Two fingers on parallel links hang from this piece, which screws to the turning spindle of a robot's wrist. Measure forward from the spindle's face, on its axis. Four M4 screws enter the spindle at ±21 sideways and ±10 up. A worm on the axis runs in a bearing 35 × 11 that sits against the spindle; it pushes either way with up to 2.9 kN. The drive links swing on 8 mm pins at 42 forward, ±34 sideways, the guide links on 6 mm pins at 68, ±12. All pins are 50 long and stand upright, and the links between are 32 high. Each drive pin carries up to 2.3 kN. The payload is 5 kg, 218 ahead. Dirt must be able to fall out. 60 a year.

The links need support above and below, so I mill a fork from one block of 6061. A slot of 32.4 gives the 32 mm links 0.2 on each side. With 46 outside, each cheek is 6.8 thick. A drive pin's 2.3 kN over two cheeks is 2,300 / (2 × 8 × 6.8) = 21 MPa.

The pins' holes are reamed through both cheeks at once, because a tilted pin would bind the links.

The back is a wall 14 thick. The worm's bearing goes into it from behind, 11 deep against a shoulder of 3, which takes the thrust toward the fingers; the worm's wheels push the drive pins back as hard, so the screws feel none of it. Thrust the other way goes into the spindle while the pins pull the fork off it, and the four countersunk heads hold 2.9 / 4 = 0.73 kN each. The outline widens from 48 at the spindle's face to enclose the drive pins, then narrows toward the guide pins. Front and sides stay open, so grit drops out.

The part in build123d (millimetres):

```python
"""Palm: x runs forward, y sideways, z up. The spindle's face lies at x = 22."""

from build123d import *

SPINDLE_NOSE = 22
PALM_H, PALM_SLOT, PALM_WALL, PALM_SCREWS = 46, 32.4, 14, [(x, y) for x in (-21, 21) for y in (-10, 10)]
DRIVE_PIVOT = (64, 34)
GUIDE_OFFSET = (26, -22)
CLEARANCE = {3: 3.4, 4: 4.5, 5: 5.5, 6: 6.6, 8: 9}  # ISO 273, medium
UP = (0, 0, 1)


def spot(point, way=UP):
    """The place of a hole or screw: on a face, with z pointing out of it."""
    return Plane(origin=point, z_dir=way).location


def spots(points, z, way=UP):
    return [spot((x, y, z), way) for x, y in points]


def half_section(*corners):
    """Half the section of a turned piece, from corners (diameter, z) or (diameter, z, chamfer)."""
    points, rim = [Vector(c[0] / 2, 0, c[1]) for c in corners], []
    for k, (corner, p) in enumerate(zip(corners, points)):
        rim += [p + (points[n % len(points)] - p).normalized() * corner[2] for n in (k - 1, k + 1)] if len(corner) > 2 else [p]
    return Face(Wire.make_polygon(rim))


def cut_holes(places, *corners):
    with Locations(*places):
        add(Solid.revolve(half_section(*corners), 360, Axis.Z), mode=Mode.SUBTRACT)


def drilled(places, d, depth):
    cut_holes(places, (0, 0), (d, 0), (d, -depth), (0, -depth))


def countersunk(places, m, depth):
    head, hole = 2.24 * m, CLEARANCE[m]
    cut_holes(places, (0, 1), (head + 2, 1), (hole, (hole - head) / 2), (hole, -depth), (0, -depth))


def rounded(corners, radius):
    with BuildSketch() as shape:
        Polygon(*corners, align=None)
        fillet(shape.vertices(), radius)
    return shape.sketch if shape.face().normal_at().Z > 0 else Sketch([-shape.face()])


GUIDE_PIVOT = (DRIVE_PIVOT[0] + GUIDE_OFFSET[0], DRIVE_PIVOT[1] + GUIDE_OFFSET[1])

front = SPINDLE_NOSE + PALM_WALL
with BuildPart() as palm:
    with BuildSketch():
        half = [(SPINDLE_NOSE, 28), (DRIVE_PIVOT[0] + 8, DRIVE_PIVOT[1] + 15), (GUIDE_PIVOT[0] + 9, GUIDE_PIVOT[1] + 7)]
        add(rounded([(x, -y) for x, y in half] + half[::-1], 6))
    extrude(amount=PALM_H / 2, both=True)
    with BuildSketch(Plane.XZ):
        with Locations((front + 50, 0)):
            Rectangle(100, PALM_SLOT)
    extrude(amount=60, both=True, mode=Mode.SUBTRACT)
    cut_holes([spot((SPINDLE_NOSE, 0, 0), (-1, 0, 0))], (0, 0), (36, 0), (35, -0.5), (35, -11), (30, -11), (30, -PALM_WALL), (0, -PALM_WALL))
    countersunk([spot((front, y, z), (1, 0, 0)) for y, z in PALM_SCREWS], 4, PALM_WALL)
    for (x, y), d in ((DRIVE_PIVOT, 8), (GUIDE_PIVOT, 6)):
        drilled(spots([(x, y), (x, -y)], PALM_H / 2), d, PALM_H)

result = palm.part
```
